A hand is needed to show the boom's angle on a welding positioner, against a scale on the frame. Quantity: 20 a year.

It sits on the end of the boom's pivot pin, a spindle 28 across with an M8 thread in its middle, 14 deep. The spindle's end face stands 16 in front of the frame's side plate and turns with the boom through 30.5°. The scale is 2 thick and lies on that plate. Its ticks are 0.5 wide and start at radius 318 from the pin's axis; the plain ones end at 326.

The fitter must be able to set the hand to any angle. People brush past it, so it shouldn't bend easily. It has to be seen from a few steps away, through dust.

At 320 long, the hand overlaps the ticks by 2 and leaves the rest of each in view. I laser-cut it from 4 mm S355 and paint it red, so it stands out from the frame. That thickness resists a knock, and the hand still passes 14 in front of the scale.

The hub is 28 across, like the spindle's end, and has a plain 9 mm hole for one M8 screw. With no key or pin, the fitter turns the hand to its angle and then tightens it. The screw needs a locking compound.

From 18 at the hub, the body tapers to 12 at radius 295. The last 25 narrow to a tip 2 wide, fine enough to tell one tick from the next, since they lie about 11 apart at 2°.

The model, in CadQuery:

```python
"""Lift pointer."""

import cadquery as cq

CLEAR = {3: 3.2, 4: 4.5, 5: 5.5, 6: 6.6, 8: 9, 10: 11, 12: 13.5, 16: 17.5, 20: 22, 24: 25}  # ISO 273
SPINDLE_M = 8
POINTER_T, POINTER_HUB, POINTER_W, POINTER_TIP = 4, 14, 18, 25
LIFT_POINTER = (320, -4)
length = LIFT_POINTER[0]

blade = (
    cq.Workplane("XY")
    .polyline([
        (0, -POINTER_W / 2),
        (length - POINTER_TIP, -POINTER_W / 3),
        (length, -1),
        (length, 1),
        (length - POINTER_TIP, POINTER_W / 3),
        (0, POINTER_W / 2),
    ])
    .close()
    .extrude(POINTER_T)
)

hand = (
    cq.Workplane("XY")
    .circle(POINTER_HUB)
    .extrude(POINTER_T)
    .union(blade)
    .faces(">Z")
    .workplane(origin=(0, 0, 0))
    .hole(CLEAR[SPINDLE_M])
)

result = hand
```
